At each end of a pallet shuttle this part carries two driven wheels and moves them 40 mm up and down; 400 are needed a year, for −25 °C. In (x,z) mm from its middle and the wheels' rail, it takes wheel cartridges with 76 mm bodies at (±273.05,75) and M8 screws on a 92 mm circle, crank-roller tracks at (±114,92) with M6 screws 96×44 and 6 mm dowels 100 apart, where 35 mm rollers' ends sweep ±20 along x, guide carriages 48 wide at (±395,106) with M6 screws 35×50, 36 mm wide roller brackets at (±200,27), their feet 20 high and M8 screws 18 apart at z = 57, M8 chain adjusters at (±205,86.5 to 114.5), and a guard's M5 screws at (±172,58) and (0,75). A wheel loads it with 5.8 kN, 64.5 mm outside its track; sensors look past x = ±335 to ±360 above z = 118, an M12 proximity switch on the chassis must find its inner face at (±340,106) when it is raised, and the room is 842 mm wide from z = 20 to 148.

Nearly everything mounts on one plane, so this is a flat plate of S355, 838 x 119 x 12 mm. It is laser-cut, then bored and tapped.

Twist governs the thickness. The overhung wheel puts 5.8 kN x 64.5 mm = 374 N m into the plate on its way to the carriage. At the sensors' notch only 90 mm of height remain, and the shear stress is 374,000 / (0.305 x 90 x 12²) = 95 MPa, with 0.305 for a section 7.5 times as high as thick, which S355 bears easily.

The carriages' seats are milled 1 mm deep in one set-up, so that both guides run parallel; the step beside each seat is the carriage's shoulder. Behind each track an opening of 83 x 39 mm lets the roller's end run free. The chain adjusters get upright slots 9 mm wide, and the roller brackets notches 38 mm wide in the lower edge.

The part in CadQuery (millimetres):

```python
"""Lift frame, lying flat: y is the height above the wheels' rail, which the brief calls z. Its +z face looks inward."""

import math
import cadquery as cq

THROW = 20  # of eccentrics and cams: both lifts have a stroke of 40
AISLE_Z = 75
CHAIN_08B = dict(pitch=12.7, plate=11.8)
AISLE_TEETH = 16
AISLE_RUN = 43
AISLE_X = AISLE_RUN * CHAIN_08B["pitch"] / 2
CHAMFER = 0.5
CLEARANCE = {3: 3.4, 4: 4.5, 5: 5.5, 6: 6.6, 8: 9, 10: 11}
COUNTERBORE = {5: (10, 5.5), 6: (11, 6.5)}
ROLLER_D = 35
DOWEL_D = 6
PLATE = 12
SIDE_X, SIDE_END_Y = 421, 539  # inner face and end of a side plate
AISLE_HOUSING = dict(body_d=76, circle=92)
RAIL_L = 156
GUIDE_H = 40
CARRIAGE_W = 48
CARRIAGE_PITCH = (50, 35)
FRAME_X, FRAME_Y, FRAME_Z0, FRAME_Z1 = SIDE_X - 2, 500, 26, 145  # end, outer face, lower and upper edge
FRAME_PAD = FRAME_Y + GUIDE_H - SIDE_END_Y  # depth of the milled seat of a carriage, whose step is its shoulder
FRAME_NOTCH_X, FRAME_NOTCH_Z = (329, 369), 116  # for the lasers' beams and the pallet sensors' leads
RAIL_X, RAIL_Z = 395, 106
SLOT_SCREWS = (96, 44)
SLOT_DOWELS = ((-50, 0), (50, 0))
SLOT_W, SLOT_L = ROLLER_D + 0.1, 2 * THROW + ROLLER_D + 4
AISLE_BRACKET_X = 200
AISLE_BRACKET_Z = 27
BRACKET_W = 36
BRACKET_FOOT = 20
BRACKET_SCREWS = 18
BRACKET_SCREW_Z = 30
MODULE = 3
PINION_TEETH = 19
GEAR_TEETH = 38
LIFT_Z = 92  # axes of the eccentrics and of all lift gearboxes
PINION_X = MODULE * PINION_TEETH / 2
MESH = MODULE * (PINION_TEETH + GEAR_TEETH) / 2
DISC_X = PINION_X + MESH
AISLE_TENSIONER = dict(d=30, length=19, at=205, travel=28)
CHAIN_GUARD_SCREWS = ((-172, 58), (0, 75), (172, 58))


def mirrored(half):
    """The right half of an outline, from bottom to top, and its mirror image."""
    return half + [(-x, y) for x, y in reversed(half)]


def bolt_circle(x, y, d, turn=45):
    return [(x + d / 2 * math.cos(math.radians(turn + 90 * k)), y + d / 2 * math.sin(math.radians(turn + 90 * k))) for k in range(4)]


def grid(x, y, dx, dy):
    return [(x + i * dx / 2, y + j * dy / 2) for i in (-1, 1) for j in (-1, 1)]


def pitch_radius(chain, teeth):
    return chain["pitch"] / 2 / math.sin(math.pi / teeth)


def tensioner_z(teeth, z, tensioner):
    """Height of a tensioner that just touches a new chain's upper run, at the start of its travel."""
    return z + pitch_radius(CHAIN_08B, teeth) - math.copysign((CHAIN_08B["plate"] + tensioner["d"] + 0.2) / 2, tensioner["travel"])


AISLE_TENSIONER_Z = tensioner_z(AISLE_TEETH, AISLE_Z, AISLE_TENSIONER)


def bracket_taps(along, z):
    return [(s * along + t * BRACKET_SCREWS / 2, z + BRACKET_SCREW_Z) for s in (-1, 1) for t in (-1, 1)]


FRAME_BORES = [(s * AISLE_X, AISLE_Z) for s in (-1, 1)]
FRAME_TAPS = {5: CHAIN_GUARD_SCREWS, 6: [p for s in (-1, 1) for p in grid(s * DISC_X, LIFT_Z, *SLOT_SCREWS)],
              8: [p for s in (-1, 1) for p in bolt_circle(s * AISLE_X, AISLE_Z, AISLE_HOUSING["circle"])] + bracket_taps(AISLE_BRACKET_X, AISLE_BRACKET_Z)}
FRAME_REAMED = {DOWEL_D: [(s * DISC_X + x, LIFT_Z + y) for s in (-1, 1) for x, y in SLOT_DOWELS]}
CARRIAGE_SCREWS = [p for s in (-1, 1) for p in grid(s * RAIL_X, RAIL_Z, *CARRIAGE_PITCH[::-1])]


def beside_seat(edge):
    """Whether an edge is the notch's upper corner next to a carriage's seat, which has a smaller radius."""
    c = edge.Center()
    return math.dist((abs(c.x), c.y), (FRAME_NOTCH_X[1], FRAME_Z1)) < 0.01


def lift_frame_blank():
    near, far = FRAME_NOTCH_X
    blank = (
        cq.Workplane("XY")
        .polyline(mirrored([(FRAME_X, FRAME_Z0), (FRAME_X, FRAME_Z1), (far, FRAME_Z1), (far, FRAME_NOTCH_Z), (near, FRAME_NOTCH_Z), (near, FRAME_Z1)]))
        .close()
        .extrude(PLATE / 2, both=True)
    )
    blank = blank.edges("|Z").filter(lambda e: not beside_seat(e)).fillet(4)
    blank = blank.edges("|Z").filter(beside_seat).fillet(1)

    # Room in the lower edge for the feet of the two roller brackets
    notches = (
        cq.Workplane("XY")
        .pushPoints([(s * AISLE_BRACKET_X, AISLE_BRACKET_Z) for s in (-1, 1)])
        .box(BRACKET_W + 2, 2 * BRACKET_FOOT + 2, 2 * PLATE)
        .edges("|Z")
        .fillet(2)
    )
    travel = AISLE_TENSIONER["travel"]
    tensioner_slots = (
        cq.Workplane("XY")
        .pushPoints([(s * AISLE_TENSIONER["at"], AISLE_TENSIONER_Z + travel / 2) for s in (-1, 1)])
        .slot2D(abs(travel) + CLEARANCE[8], CLEARANCE[8], 90)
        .extrude(PLATE, both=True)
    )
    roller_slots = (
        cq.Workplane("XY")
        .pushPoints([(-DISC_X, LIFT_Z), (DISC_X, LIFT_Z)])
        .slot2D(SLOT_L + 4, SLOT_W + 4)  # the rollers' ends run free in here
        .extrude(PLATE, both=True)
    )
    return blank.cut(notches).cut(tensioner_slots).cut(roller_slots)


# Seats of the housings, with a lead-in at each face
frame = (
    lift_frame_blank()
    .faces(">Z")
    .workplane(origin=(0, 0, 0))
    .pushPoints(FRAME_BORES)
    .hole(AISLE_HOUSING["body_d"])
    .edges("%CIRCLE")
    .edges(cq.selectors.RadiusNthSelector(-1))
    .chamfer(CHAMFER)
)
for holes in (FRAME_TAPS, FRAME_REAMED):
    for d, centres in holes.items():
        frame = frame.faces(">Z").workplane(origin=(0, 0, 0)).pushPoints(centres).hole(d)
frame = (
    frame.faces(">Z")
    .workplane(origin=(0, 0, 0))
    .pushPoints(CARRIAGE_SCREWS)
    .cboreHole(CLEARANCE[6], *COUNTERBORE[6])
)
seats = (
    cq.Workplane("XY", origin=(0, 0, -PLATE / 2))
    .pushPoints([(s * RAIL_X, RAIL_Z) for s in (-1, 1)])
    .box(CARRIAGE_W, 2 * RAIL_L, FRAME_PAD, centered=(True, True, False))
)

result = frame.cut(seats)
```
